An enclosure's door is held shut at the left by two screws. Each runs into a round steel post, and this part ties the post to the corner of the box. Sizes are from the box's outer left face and from its underside or roof, whichever is nearer. Depths are measured forward from its back.

- Post: 14 mm in diameter, axis 40.5 mm from the left face and 33 mm from the underside or roof. It runs from 268.8 to 293.8 mm depth.
- Box: 1.2 mm steel sheet. Its front edges turn in to form gutters 18 mm wide, mitred at the corner. Their rear faces lie 276.8 mm deep and are flat from 3 to 16 mm inside the outline.
- The door's foam pushes with 0.5 kN, shared by two screws and two hinges: 125 N forward on each post.
- The part is inside the sealed space.
- Needed: 4,000 a year, half for upper and half for lower corners.

The post stands free of both walls, so something has to carry its 125 N to the gutters. A flat plate behind them is enough. It is laser cut from 2 mm DC01, welded in and coated with the body.

- **Outline:** a corner piece with 75 mm legs and a slanting inner edge. It starts 3 mm from the walls, clear of their bends, and laps about 12 mm of flat on each gutter. It also ties the two gutters together across their mitre.
- **Strength:** even if the side gutter alone held it, the plate would see 125 N x 24 mm / 50 mm³ = 60 MPa.
- **Hole:** 14.2 mm, so the post slips through and can be welded. About 8 mm of plate remains between the hole and the slanting edge.
- **Both corners:** the plate is flat, so turned over it fits the other corner, and one cutting program serves both.

The outer corners are rounded 3 mm.

The part in CadQuery (millimetres):

```python
"""Gusset. Lies behind both gutters of a left corner and carries a door post.

The origin is the post's axis, on the plate's rear face. Drawn for the lower corner: x runs to the right, y up, z toward the door.
DOOR_SCREWS alone is measured from the middle of the box's lower edge.
"""

import cadquery as cq

WIDTH = 700
HEIGHT = 400
SHEET = 1.2
PLATE = 2
INSIDE = WIDTH / 2 - SHEET
DOOR_SCREWS = [(-309.5, z) for z in (33, HEIGHT - 33)]
POST_D = 14
GUSSET = 75


u, v = -INSIDE + 3 - DOOR_SCREWS[0][0], SHEET + 3 - DOOR_SCREWS[0][1]
gusset = (
    cq.Workplane("XY", origin=(u, v, 0))
    .polyline([(0, 0), (GUSSET, 0), (GUSSET, 12), (12, GUSSET), (0, GUSSET)])
    .close()
    .extrude(PLATE)
    .edges("|Z")
    .fillet(3)
    .faces(">Z")
    .workplane(origin=(0, 0, 0))
    .hole(POST_D + 0.2)
)

result = gusset
```
